- Purpose: hold a plastic bush in which a mower deck's upright guide post slides 190 mm.
- Datum: the underside of a frame bracket, and the post's axis.
- The bracket is 12 thick. It has a 36 mm hole for the post and four 9 mm holes on a 36 mm radius.
- Post 30 in diameter; bush 42 outside and 25 long, directly under the bracket.
- The welded deck places its posts only roughly, so the bush must be able to shift 1.5 mm sideways at assembly and then stay put.
- With the deck fully raised, the post's 50 mm socket comes up to 33 below the bracket.
- Side load: 2.7 kN if the deck hits a stump squarely.
- Grass and water from below; 400 a year.

The bush needs no press fit if it is trapped. It drops into a 42.1 mm seat, 25.2 deep, and rests on a ledge with a 33 mm opening. The bracket's smaller hole closes the top. A worn bush is changed by lowering the deck off and undoing four screws.

The housing is turned from S235 and zinc-plated. Its flange, 90 across and 10 thick, has four M6 threads on the bracket's hole circle. The screws come from above through the 9 mm holes, so the housing can be set to its post before they are tightened. Each needs a heavy washer under its head, 17 across and 3 thick: the head is only 10 across, and would sink into a 9 mm hole that lies 1.5 mm off centre. Four M6 screws at about 9 kN each then hold 4 × 9 × 0.15 = 5.4 kN by friction, twice the side load.

The barrel is 54 mm outside, which leaves 6 mm of wall round the bush. At 28 mm long it stays 5 mm above the rising socket.

The part in build123d (millimetres):

```python
"""Bush housing. Hangs under the guide bracket."""

import math
from build123d import *

LEAD_IN = 0.8  # chamfer on shaft ends and seats
GUIDE_D = 30
GUIDE_BUSH = (42, 25)
GUIDE_HOUSING, GUIDE_FLANGE, GUIDE_BOLT_R = (54, 28), (90, 10), 36
GUIDE_FLOAT = 3  # a housing is set to its post before its screws are tightened
ADD, CUT = Mode.ADD, Mode.SUBTRACT
PLANES = {"X": Plane.YZ, "Y": Plane.XZ, "Z": Plane.XY}


def polar(radius, degrees):
    return radius * math.cos(math.radians(degrees)), radius * math.sin(math.radians(degrees))


def ring(radius, count, first=0):
    return [polar(radius, first + 360 * k / count) for k in range(count)]


def outline(corners):
    """A face through corners (u, v), or (u, v, radius) where they are rounded."""
    turns = []
    for before, corner, after in zip([corners[-1], *corners], corners, [*corners[1:], corners[0]]):
        point, radius = Vector(corner[:2]), corner[2] if len(corner) > 2 else 0
        back, on = (Vector(before[:2]) - point).normalized(), (Vector(after[:2]) - point).normalized()
        half = math.radians(back.get_angle(on)) / 2
        run, rise = radius / math.tan(half), radius / math.sin(half) - radius
        turns.append((point + back * run, point + (back + on).normalized() * rise, point + on * run) if radius else (point,))
    edges = []
    for turn, following in zip(turns, [*turns[1:], turns[0]]):
        if len(turn) == 3:
            edges.append(Edge.make_three_point_arc(*turn))
        if (turn[-1] - following[0]).length > 1e-6:
            edges.append(Edge.make_line(turn[-1], following[0]))
    face = Face(Wire(edges))
    return face if face.normal_at().Z > 0 else -face


def prism(face, span, axis="Z", mode=ADD):
    """Extrudes a flat face over a span of an axis; the face's own two axes are the others, in the order x, y, z."""
    start = -span[1] if axis == "Y" else span[0]
    plane = PLANES[axis].offset(start)
    extrude([plane * f for f in face.faces()], span[1] - span[0], dir=plane.z_dir, mode=mode)


def rods(d, span, points=((0, 0),), axis="Z", mode=ADD):
    with BuildSketch() as rounds:
        with Locations(*points):
            Circle(d / 2)
    prism(rounds.sketch, span, axis, mode)


def holes(d, span, points=((0, 0),), axis="Z"):
    rods(d, span, points, axis, CUT)


def turned(profile, mode=ADD):
    """Revolves corners (diameter, z) about the z axis."""
    revolve(Plane.XZ * outline([(p[0] / 2, *p[1:]) for p in profile]), Axis.Z, mode=mode)


def shank(d, start, end):
    """The corners of a diameter from start to end, with a lead-in at the end."""
    return [(d, start), (d, end - math.copysign(LEAD_IN, end - start)), (d - 2 * LEAD_IN, end)]


def seat(d, mouth, floor):
    """The corners of a bore from its chamfered mouth to its floor."""
    return [(d + 2 * LEAD_IN, mouth), (d, mouth + math.copysign(LEAD_IN, floor - mouth)), (d, floor)]


(outside, length), (flange, flange_t), floor = GUIDE_HOUSING, GUIDE_FLANGE, -GUIDE_BUSH[1] - 0.2
with BuildPart() as housing:
    inside = [*seat(GUIDE_BUSH[0] + 0.1, 0, floor), (GUIDE_D + GUIDE_FLOAT, floor), (GUIDE_D + GUIDE_FLOAT, -length)]
    turned([*shank(outside, -flange_t, -length)[::-1], *shank(flange, -flange_t, 0), *inside])
    holes(6, (-flange_t, 0), ring(GUIDE_BOLT_R, 4, 45))

result = housing.part
```
